- Lets an M8 bolt pull a beam against a hollow square rail without squashing the rail.
- Datum: the inside face of the rail's inner wall. The rail is 40 mm wide with 2 mm walls, so its outer face is 38 mm from the datum.
- The inner wall has a 10 mm hole for the bolt. The outer wall can be opened up to 20 mm.
- The bolt comes from outside, with a 16 mm washer under its head, and is tightened to 12.5 kN.
- The part must stay in the rail when the bolt is out, and guide the bolt to the hole in the inner wall.
- It may stand up to 10 mm out of the rail.
- Four per stand, 2,400 a year, indoors.

All of the bolt's 12.5 kN passes through this piece in compression. A round tube of 16 mm outside and 10 mm bore has 122 mm² of section, so the stress is 102 MPa, well inside S235. The 16 mm also matches the washer, which covers the whole end, and the 10 mm bore gives an M8 bolt 1 mm of room all round while leading it to the hole.

The length is 42 mm: 38 mm from the inner wall to the rail's outer face, and 4 mm proud. The proud part gives a fillet weld somewhere to sit, and that weld keeps the sleeve in place when the bolt is out.

It is sawn from precision tube and tumbled to take off the burrs. The bore and the end under the washer are masked during powder coating, so that the bolt passes freely and clamps on steel.

The model, in CadQuery:

```python
"""Sleeve."""

import cadquery as cq

TUBE = 40
WALL = 2  # of the rail
PLUG_HOLE = 10  # the sleeve's bore and the hole in the rail's inner wall; takes the M8 frame bolt
SLEEVE_D = 16  # leads the frame bolt across the side rail and bears its pull
SLEEVE_PROUD = 4  # for a fillet weld on the rail's outer face
SLEEVE_L = TUBE - WALL + SLEEVE_PROUD

sleeve = (
    cq.Workplane("XY")
    .circle(SLEEVE_D / 2)
    .circle(PLUG_HOLE / 2)
    .extrude(SLEEVE_L)
)

result = sleeve
```
